- Job: join the upper and lower shells of an aircraft pod along one side, from inside.
- The shells are ABS, 1.3 mm thick. Their edges meet at z = 320 with a gap of about 0.2 mm.
- Lengthwise there is room from y = −57 to y = 294, between two frames. Three frames in between are notched to suit.
- Over that length the side is almost straight in plan, and tapers in by about 13 mm.
- Load: at most half of the aircraft's 559 N in a 3.8 g pull-up, so 280 N along the height of the side.
- It warms with the shells in the sun.
- 300 a year.

The butt edges of two 1.3 mm shells offer almost no glue area, so the joint needs a lap behind it. I cut a plain strip from 1 mm ABS sheet with a router, because a laser melts the edges of ABS and drives toxic fumes out of it, hydrogen cyanide among them. It bends by hand to the pod's slight curve, and grows with heat at the same rate as the shells, so the sun doesn't shear the glue.

The strip is 20 mm high, about 10 mm on each shell. It is 350 mm long, 1 mm less than the room between the frames. Each shell then has roughly 3,500 mm² of glue, and 280 N shears it at only 0.08 MPa. The corners have a 1 mm radius. One shape serves both sides, because the strip is symmetric.

CAD program (build123d, mm):

```python
"""Seam strip, drawn flat: x runs along the pod's y from the strip's end near y = -57, y = 0 is the seam at the pod's z = 320, and z is the thickness, inward from the glued face."""

import math
from build123d import *

PLY, THICK_PLY = 3, 6  # birch plywood
PLAY = 0.1  # in a glued slot or hole
HATCH_Y = -60
COWL_Y = 300
SEAM_STRIP = (1, 20)  # thickness and height; laps the seam of the lower and upper shells inside
HATCH_FORMER_Y = HATCH_Y - PLY
FIREWALL_Y = COWL_Y - THICK_PLY


def patch(x0, x1, y0, y1, radius=0, mode=Mode.SUBTRACT):
    """A rectangle by its edges, in the sketch at hand."""
    with Locations(((x0 + x1) / 2, (y0 + y1) / 2)):
        if radius:
            RectangleRounded(abs(x1 - x0), abs(y1 - y0), radius, mode=mode)
        else:
            Rectangle(abs(x1 - x0), abs(y1 - y0), mode=mode)


SEAM_YS = (HATCH_FORMER_Y + THICK_PLY + PLAY, FIREWALL_Y - PLAY)

with BuildPart() as strip:
    with BuildSketch():
        patch(0, math.floor(SEAM_YS[1] - SEAM_YS[0]), -SEAM_STRIP[1] / 2, SEAM_STRIP[1] / 2, 1, Mode.ADD)
    extrude(amount=SEAM_STRIP[0])

result = strip.part
```
